The front of a robot's shin needs a smooth painted cover, from just under the knee pad to the ankle. It takes knocks from furniture. Quantity: 200 a year. Our powder printer takes pieces up to 300 mm long.

Datum: the knee axis, in the leg's middle plane.
- The shin's frame has two flat edges to screw to from behind: 136 mm below and 39 mm ahead, and 292 mm below and 22 mm ahead. The screws are 2.9 mm tapping screws.
- Drives and cranks inside reach 47 mm to each side and 45 mm ahead, from 45 to 225 mm below.
- The knee pad's lower edge is 29 mm below at the centre and rises toward the sides.
- The thigh's two plates stand 48.5 to 56.5 mm to each side, and end in a radius of 21 mm about the axis. The knee bends by 135°, and the plates then swing down behind the shin.
- Push rods stand 55 mm to each side. With the toes up and the foot rolled, they swing forward to 11 mm behind the axis.
- The ankle axis is 400 mm below. With the toes up, the instep needs all room lower than 350 mm below the knee at the front.

From pad to ankle the cover is about 360 mm long, too long for the printer. It is one shape for both legs, so a single mould serves all 200 a year. I take PC-ABS, which is tough and paints well, with a 3 mm wall.

It is a half shell that pulls straight forward out of the mould. Both sides lean in by 1.5° from the parting edge, and flat flanks run into the round front in a crease. There are no side actions: the lower edge follows the instep's sweep, and recesses for the knee and the swinging rods are cut into the parting edge.

The flanks stay wide until about 205 mm below the knee, and only then taper in. With a taper that starts 35 mm higher they would leave 45 mm inside to each side at 225 mm below, where the cranks need 47 mm, and a crank could rub when the toes are up and the foot rolls. Here they stand 51 mm out at that height, on the line of the parting edge, which leaves 48 mm inside. In the same pose the rods' upper ends come to 11 mm behind the axis. A recess that ends at 16 mm would be struck at its edge, so it is cut forward to 9 mm, which leaves them 2 mm. It keeps that depth until about 240 mm below the knee, so that the wide flanks clear the rods there too.

Two tapered bosses grow from the inside to the frame's edges, with pilot holes 12 and 14 mm deep. The screws come from behind, so the painted front stays unbroken. At the top the edge curves along the pad's, with a gap of about 0.6 mm.

The model, in CadQuery:

```python
"""Shin shell, about the leg's middle plane. z counts up from the floor: the knee axis is at y = 0, z = 462. The front is toward -y."""

import math
import cadquery as cq

MOULD_WALL = 3
DRAFT = math.tan(math.radians(1.5))
PARTING = 21  # y of the widest line


def outline(plane, *points):
    """A closed polygon through (u, v) or (u, v, corner radius); the first corner is sharp."""
    sketch = cq.Workplane(plane).moveTo(*points[0])
    for before, p, after in zip(points, points[1:], points[2:] + points[:1]):
        if len(p) == 2:
            sketch = sketch.lineTo(*p)
            continue
        here = cq.Vector(p[0], p[1])
        a = (cq.Vector(before[0], before[1]) - here).normalized()
        b = (cq.Vector(after[0], after[1]) - here).normalized()
        half = math.acos(a.dot(b)) / 2
        leg, rise = p[2] / math.tan(half), p[2] / math.sin(half) - p[2]
        start, middle, end = here + a * leg, here + (a + b).normalized() * rise, here + b * leg
        sketch = sketch.lineTo(start.x, start.y).threePointArc((middle.x, middle.y), (end.x, end.y))
    return sketch.close()


def section(z, half, front, n, parting, slope):
    """The front half of the outline at height z, from the parting to front. n: 2 an ellipse, 3 full, 6 nearly square. It leans in from the parting by slope, the draft."""
    high = front - parting
    lean = min(slope * abs(high), 0.6 * half)
    turns = [k * math.pi / 400 for k in range(401)]
    rise = [abs(math.sin(t)) ** (2 / n) if 0 < k < 400 else 0 for k, t in enumerate(turns)]
    fine = [
        cq.Vector((half - lean * r) * math.copysign(abs(math.cos(t)) ** (2 / n), math.cos(t)), parting + high * r, z)
        for t, r in zip(turns, rise)
    ]
    run = [0]
    for a, b in zip(fine, fine[1:]):
        run.append(run[-1] + (b - a).Length)
    points, i = [fine[0]], 0
    for k in range(1, 12):
        s = run[-1] * k / 12
        while run[i + 1] <= s:
            i += 1
        points.append(fine[i] + (fine[i + 1] - fine[i]) * ((s - run[i]) / (run[i + 1] - run[i])))
    points.append(fine[-1])
    ways = [cq.Vector(-lean, way * high, 0).normalized() * (run[-1] / 12) for way in (1, -1)]
    curve = cq.Edge.makeSpline(points, tangents=ways, parameters=list(range(13)), scale=False)
    return cq.Wire.assembleEdges([curve, cq.Edge.makeLine(fine[-1], fine[0])])


def even(rows):
    """Rows at even steps, on curves that pass through the given ones and never overshoot them: a loft through uneven sections bulges."""
    steps = [math.hypot(b[0] - a[0], max(abs(b[1] - a[1]), abs(b[2] - a[2]))) for a, b in zip(rows, rows[1:])]
    rates = [[(v - u) / h for u, v in zip(a, b)] for a, b, h in zip(rows, rows[1:], steps)]
    slopes = [
        rates[0],
        *([2 * p * q / (p + q) if p * q > 0 else 0 for p, q in zip(a, b)] for a, b in zip(rates, rates[1:])),
        rates[-1],
    ]
    out, count = [], round(sum(steps) / 20)
    for i in range(count):
        s, k = i * sum(steps) / (count - 1), 0
        while k < len(steps) - 1 and s > steps[k]:
            s, k = s - steps[k], k + 1
        t, h = s / steps[k], steps[k]
        out.append([
            (1 + 2 * t) * (1 - t) ** 2 * a + t * (1 - t) ** 2 * h * p + t * t * (3 - 2 * t) * b + t * t * (t - 1) * h * q
            for a, b, p, q in zip(rows[k], rows[k + 1], slopes[k], slopes[k + 1])
        ])
    return out


def inside(rows, wall, past=1):
    """The rows of the room inside a wall, which runs past the open ends."""
    out = []
    for k, (z, half, front, n) in enumerate(rows):
        a, b = rows[max(k - 1, 0)], rows[min(k + 1, len(rows) - 1)]
        thick = [wall * math.hypot(1, (b[i] - a[i]) / (b[0] - a[0])) for i in (1, 2)]
        out.append((z, half - thick[0], front + thick[1], n))
    out[0] = (out[0][0] - past, *out[0][1:])
    out[-1] = (out[-1][0] + past, *out[-1][1:])
    return out


def body(rows, parting):
    """A smooth solid upward through rows (z, half width, front, fullness), in front of the parting."""
    rows = even(rows)
    wires = []
    for k, r in enumerate(rows):
        a, b = rows[max(k - 1, 0)], rows[min(k + 1, len(rows) - 1)]
        steep = min(math.hypot(1, (b[1] - a[1]) / (b[0] - a[0])), 4)
        wires.append(section(*r, parting, DRAFT * steep))
    return cq.Workplane(obj=cq.Solid.makeLoft(wires))


# z, half width, front, fullness
SHIN = [
    (70, 42, -34, 3.3),
    (120, 42, -36, 3.3),
    (180, 45, -41, 3.2),
    (240, 54, -48, 3.5),
    (290, 57, -53, 3.8),
    (370, 57, -55, 3.8),
    (450, 57, -55, 3.6),
]
SHIN_FLAT = ((39, 60), (39, 160, 300), (54, 255, 300), (54, 460))  # x, z, radius; still 51 out at z = 237, for the cranks
SCREW, PILOT = 2.9, 2.3  # screws for plastics: size, pilot hole


def cone(x, z, y0, d0, y1, d1):
    """A cone from y0 forward to y1."""
    return cq.Workplane(obj=cq.Solid.makeCone(d0 / 2, d1 / 2, y0 - y1, cq.Vector(x, y0, z), cq.Vector(0, -1, 0)))


def flat_side(out, inset=0):
    """All beyond a flat side of the shell, toward out (1 or -1) along x; it leans in from the parting by the draft. With inset, that and its wall."""
    line = [(out * (p[0] - inset), *p[1:]) for p in SHIN_FLAT]
    face = outline("XZ", *line, (out * (SHIN_FLAT[-1][0] + 40), 460), (out * (SHIN_FLAT[0][0] + 40), 60)).val()
    pull = cq.Vector(-out * DRAFT, -1, 0)
    face = face.translate(cq.Vector(0, PARTING, 0) - pull * 2)
    return cq.Workplane(obj=cq.Solid.extrudeLinear(face, [], pull * 100))


SHIN_SCREWS = ((0, 326, 12, -39), (0, 170, 14, -22))  # x, z, depth of the hole, y of the boss's face

top = outline(
    "XZ", (70, 450.3), (70, 470), (-70, 470), (-70, 450.3), (-26, 432.4, 50), (26, 432.4, 50)
).extrude(99, both=True)
ankle = outline(
    "YZ", (-60, 60), (30, 60), (30, 83.4), (8, 84.8, 20), (-22, 118, 25), (-60, 124)
).extrude(60, both=True)
knee = outline("YZ", (-30, 470), (-30, 440), (-10, 430, 30), (30, 388), (30, 470)).extrude(60, both=True)
rod_room = outline("YZ", (30, 385), (9, 360, 20), (9, 220, 20), (30, 180)).extrude(60, both=True)  # for the swinging rods

# the room reaches 1 past the parting; the screw bosses and the walls of the flat sides stay in it
room = body(inside(SHIN, MOULD_WALL), PARTING + 1)
for x, z, depth, face_y in SHIN_SCREWS:
    outside = 2 * SCREW + 0.6
    room = room.cut(cone(x, z, face_y, outside, face_y - 50, outside + 1.8))
for out in (1, -1):
    room = room.cut(flat_side(out, MOULD_WALL))

shell = body(SHIN, PARTING).cut(room)
for out in (1, -1):
    shell = shell.cut(flat_side(out))
shell = shell.cut(top).cut(ankle).cut(knee).cut(rod_room)

# blind holes in the bosses
for x, z, depth, face_y in SHIN_SCREWS:
    shell = shell.cut(cone(x, z, face_y + 1, PILOT + 0.02, face_y - depth, PILOT - 0.02 * depth))

result = shell
```
